Inside a parts washer's tub a removable perforated board holds the work above the liquid. Design the ledge that carries one side of it; the tub has one on each long wall. Datum: centre of the tub's underside, x along the tub, z up.

- The board's underside lies at z = 92, which is 8 mm above the rinsing level.
- The long walls' inner faces are at y = ±224.1. They are flat from x = -292.5, where the tub's corner ends. They must not be pierced.
- The board is 442 mm wide and centred on x = -152. A lip hangs down at each of its ends; the lips are 277 mm apart inside, with a 1.5 mm inside bend radius.
- The ledge must keep the board from sliding lengthways.
- The board carries 200 N of work, which may lie near one wall.
- Often under mildly alkaline cleaner, 5 to 40 °C.
- 8,000 a year.

A plain angle, 15 x 15 mm in 1.21 mm DC01, is enough. One leg lies flat on the wall for spot welding, and the other makes the shelf for the board. The wall leg points down, so nothing stands up beside the board when it is lifted out.

The board's edge stops 3.1 mm short of the wall, so it rests on 11.9 mm of the ledge. Pushed right across to the other wall, it still has 8.8 mm.

The length does the locating. At 273 mm the ledge fits between the board's lips with 2 mm at each end. That is more than their 1.5 mm bend radius, so the centred board lies flat, clear of the bends. If it slides, a lip meets the ledge's end. The outer end stays 4 mm clear of the tub's rounded corner, so the whole back lies on flat wall.

Blanking from coil and one bend suit 8,000 a year. It is powder coated with the tub after welding.

The part in build123d (millimetres):

```python
"""Ledge for the wall at y = 224.1; the other wall's is the same part turned half round about z.

The origin is at mid-length, on the wall's face and level with the shelf's top: x = -152, y = 224.1, z = 92 from the tub's datum.
"""

from build123d import *

GA18 = 1.21
LEDGE_L = 273
LEDGE_W = 15


def strip(points, t, radius=None):
    """Section of folded sheet about its middle line; the inside radius is one thickness unless given."""
    with BuildLine() as middle:
        FilletPolyline(*points, radius=(radius or t) + t / 2) if len(points) > 2 else Line(*points)
    with BuildSketch() as section:
        for edge in middle.edges():
            left, right = ([round(edge @ u + (edge % u).rotate(Axis.Z, turn) * t / 2, 5) for u in (0, 0.5, 1)] for turn in (90, -90))
            with BuildLine():
                for side in (left, right):
                    Line(side[0], side[2]) if edge.geom_type == GeomType.LINE else ThreePointArc(*side)
                Line(left[0], right[0])
                Line(left[2], right[2])
            make_face()
    return section.sketch


def fold(plane, points, t, length, radius=None):
    """A folded section on a plane, run out evenly to both sides."""
    with BuildPart() as folded:
        with BuildSketch(plane):
            add(strip(points, t, radius))
        extrude(amount=length / 2, both=True)
    return folded.part


flange = LEDGE_W
web = LEDGE_W
length = LEDGE_L

result = fold(Plane.YZ, [(-flange, -GA18 / 2), (-GA18 / 2, -GA18 / 2), (-GA18 / 2, -web)], GA18, length)
```
